A small humanoid robot carries each arm on an upright at the side of its trunk frame. Heights count from the hip axis, fore-and-aft distances from the middle.

- It joins a base plate (47 to 53 high) and a deck (178 to 184 high), both ending 55 mm from the robot's midplane. Each has two M3 threads in its edge, 14 mm fore and aft, at 50 and 181.
- The shoulder drive's cup seats 61 mm from the midplane, centred at 154. Its rim is 52 across, with M2.5 threads 19.25 fore and aft, at 140.5 and 167.5. The screws come from inside.
- A 40 x 40 fan, or a receiver of that size, sits outside, centred at 96, with M3 screws on a 32 mm square. The fan's air passes through.
- The arm's cable, with a 12 x 2 plug, passes at 123.
- The drive turns with 9 N m at peak.
- Dry, indoors; 200 a year, left and right alike.

The frame's edges and the cup's seat lie 6 mm apart, so a flat 6 mm plate joins them without spacers. It is cut by laser from 6061, then drilled and tapped. 9 N m over the 131 mm between base and deck screws is only 69 N, and on the cup's four screws 96 N each, so the outline follows the neighbours and not the stress. It is 52 wide behind the cup's rim and tapers from height 123 to 40 at the foot.

A 36 mm window lets the fan's air through and leaves nearly 6 mm of metal at each edge. The fan's screws thread straight into the plate, which gives them 6 mm of thread. A 16 x 10 slot at 123 passes the arm's plug. There is also a 28 mm hole behind the drive and a 24 x 14 slot low down. Everything is symmetrical fore and aft, so one drawing serves both sides.

CAD program (CadQuery, mm):

```python
"""Side plate. Inner face on z = 0; x runs fore and aft, y up."""

import math
import cadquery as cq

SHOULDER_Z = 154
CLEAR = {2: 2.4, 2.2: 2.6, 2.5: 2.9, 2.9: 3.4, 3: 3.4, 4: 4.5, 5: 5.5}  # ISO 273 medium
ARM_RIM = 52
ARM_RIM_PCD = 47
ARM_RIM_SCREW = 2.5
RIM_ANGLE = 55
BASE_Z = 47
FRAME_PLATE = 6
DECK_Z = 178
FRAME_SCREW_Y = 14
FAN = (40, 10)
FAN_HOLES = 32
FAN_Z = 96


def polar(r, angle):
    return r * math.cos(math.radians(angle)), r * math.sin(math.radians(angle))


DECK_TOP = DECK_Z + FRAME_PLATE
BASE_MID, DECK_MID = BASE_Z + FRAME_PLATE / 2, DECK_Z + FRAME_PLATE / 2
SIDE_CABLE_Z = SHOULDER_Z - 31

r = ARM_RIM / 2
rim_x, rim_y = polar(ARM_RIM_PCD / 2, 90 - RIM_ANGLE)

plate = (
    cq.Workplane("XY")
    .polyline([(-20, BASE_Z), (20, BASE_Z), (r, SIDE_CABLE_Z), (r, DECK_TOP), (-r, DECK_TOP), (-r, SIDE_CABLE_Z)])
    .close()
    .extrude(FRAME_PLATE)
    .edges("|Z")
    .fillet(3)
)

# Fan opening and its screws
plate = (
    plate.faces(">Z").workplane(origin=(0, FAN_Z, 0))
    .hole(FAN[0] - 4)
    .faces(">Z").workplane(origin=(0, FAN_Z, 0))
    .rarray(FAN_HOLES, FAN_HOLES, 2, 2)
    .hole(3)
)

# Cable slots
plate = (
    plate.faces(">Z").workplane(origin=(0, 0, 0))
    .center(0, 66)
    .slot2D(24, 14)
    .cutThruAll()
    .faces(">Z").workplane(origin=(0, 0, 0))
    .center(0, SIDE_CABLE_Z)
    .slot2D(16, 10)
    .cutThruAll()
)

# Shoulder opening
plate = plate.faces(">Z").workplane(origin=(0, SHOULDER_Z, 0)).hole(28)

# Frame screws
plate = (
    plate.faces(">Z").workplane(origin=(0, 0, 0))
    .pushPoints([(way * FRAME_SCREW_Y, z) for way in (-1, 1) for z in (BASE_MID, DECK_MID)])
    .hole(CLEAR[3])
)

# The four screws of the shoulder cup
plate = (
    plate.faces(">Z").workplane(origin=(0, SHOULDER_Z, 0))
    .rarray(2 * rim_x, 2 * rim_y, 2, 2)
    .hole(CLEAR[ARM_RIM_SCREW])
)

result = plate
```
